Needed: 1,000 a year of the rod that carries an air piston's motion to the head of a vacuum bellows, over a 120 mm stroke. From the piston's front seat as z = 0, the bellows head's boss, 9.9 mm in diameter with an M6 stud 10 mm long, meets the rod at z = 217. The piston's hub is 7 mm thick with a 7 mm bore, and behind it a recess 17 mm wide and 8.5 mm deep is free. The rod runs in a 10 mm bush and a 10 x 2 O-ring. The bellows, with a 10.5 mm bore, glides along it in room air without grease. Air pushes with 1.37 kN and pulls with 1.32 kN. At full reach, 212 mm lie between the bush and the driven pin. No air may leak past the piston's bore, and the valve is baked at 200 °C.

Because the bellows rubs on it dry, the rod is turned from 316L, ground to 9.9 mm and coated with 0.025 mm of PTFE. At 9.95 mm it slides in the bush and leaves the bellows about 0.3 mm a side.

Buckling does not govern: π² × 193,000 × 471/212² = 20 kN, against 1.37 kN.

The piston sits against a shoulder on a 6.95 mm seat and is held by a nut on an M6 tail, 15 mm long overall, which stays inside the recess. The tail's most stressed section is the 4.6 mm thread relief: 1,320/16.6 = 79 MPa on the pull stroke. A groove 1.4 mm wide in the seat takes a small O-ring that seals the piston's bore.

A 3 mm hexagon socket in the tail holds the rod while the nut is tightened, so no tool touches the coating. A short taper beside the shoulder leads the rod into its seal. The front end is tapped M6 for the head.

CAD program (FreeCAD, mm):

```python
"""Stem. z = 0 is the piston's shoulder."""

import math

import FreeCAD as App
import Part
from FreeCAD import Vector

BONNET_X = -250
PACK_X = -8
LOCK = 10.5
SHUT = LOCK - PACK_X
PIN_X = -69
STEM_D, RUN = 10, 0.05  # RUN comes off each shaft that slides
STEM_COAT = 0.025  # the bellows glides on this PTFE, on its air side
STEM_R = (STEM_D - RUN) / 2 - STEM_COAT
HEAD_X = PIN_X - 10
HEAD_BOSS = 3
NECK_L = 22
CAP_T = 12
OVAL_L = 4.5
PISTON_BORE = 7
CAP_X = BONNET_X - NECK_L - CAP_T
STEM_X = CAP_X - OVAL_L - SHUT
STEM_L, STEM_TAIL, STEM_SEAL, STEM_KEY = PACK_X + HEAD_X - HEAD_BOSS - STEM_X, 15, 2.6, 3
STEM_END = [(2.3, -STEM_TAIL), (3, 0.7 - STEM_TAIL), (3, -6.8), (2.3, -6.8), (2.3, -4.8), ((PISTON_BORE - RUN) / 2, -4.8),
            ((PISTON_BORE - RUN) / 2, 0), (4.65, 0), (STEM_R, 1)]  # M6, relief, piston seat
STEM_GROOVES = [(-STEM_SEAL, 1.4, PISTON_BORE - 1.6)]


def section(*outline):
    """A face in the XZ plane from its (x, z) corners."""
    points = [Vector(x, 0, z) for x, z in outline]
    return Part.Face(Part.makePolygon(points + points[:1]))


def turned(*outline, grooves=()):
    """A half section, less its grooves, revolved about z."""
    face = section(*outline)
    for z, width, root in grooves:
        low, high = z - width / 2, z + width / 2
        groove = section((root / 2, low), (root * 1.5, low), (root * 1.5, high), (root / 2, high))
        face = face.cut(groove).Faces[0]
    return face.revolve(Vector(0, 0, 0), Vector(0, 0, 1), 360)


stem = turned((0, -STEM_TAIL), *STEM_END, (STEM_R, STEM_L), (0, STEM_L), grooves=STEM_GROOVES)
stem = stem.cut(Part.makeCylinder(3, 15, Vector(0, 0, STEM_L - 15)))

# a key holds it here while the nut is tightened
key_r = STEM_KEY / 2 / math.cos(math.pi / 6)
corners = [Vector(key_r * math.cos(i * math.pi / 3), key_r * math.sin(i * math.pi / 3), -STEM_TAIL) for i in range(6)]
key = Part.Face(Part.makePolygon(corners + corners[:1])).extrude(Vector(0, 0, STEM_KEY))
stem = stem.cut(key)
stem = stem.cut(Part.makeCylinder(STEM_KEY / 2, STEM_KEY + 1, Vector(0, 0, -STEM_TAIL)))

result = stem.removeSplitter()
Part.show(result)
```
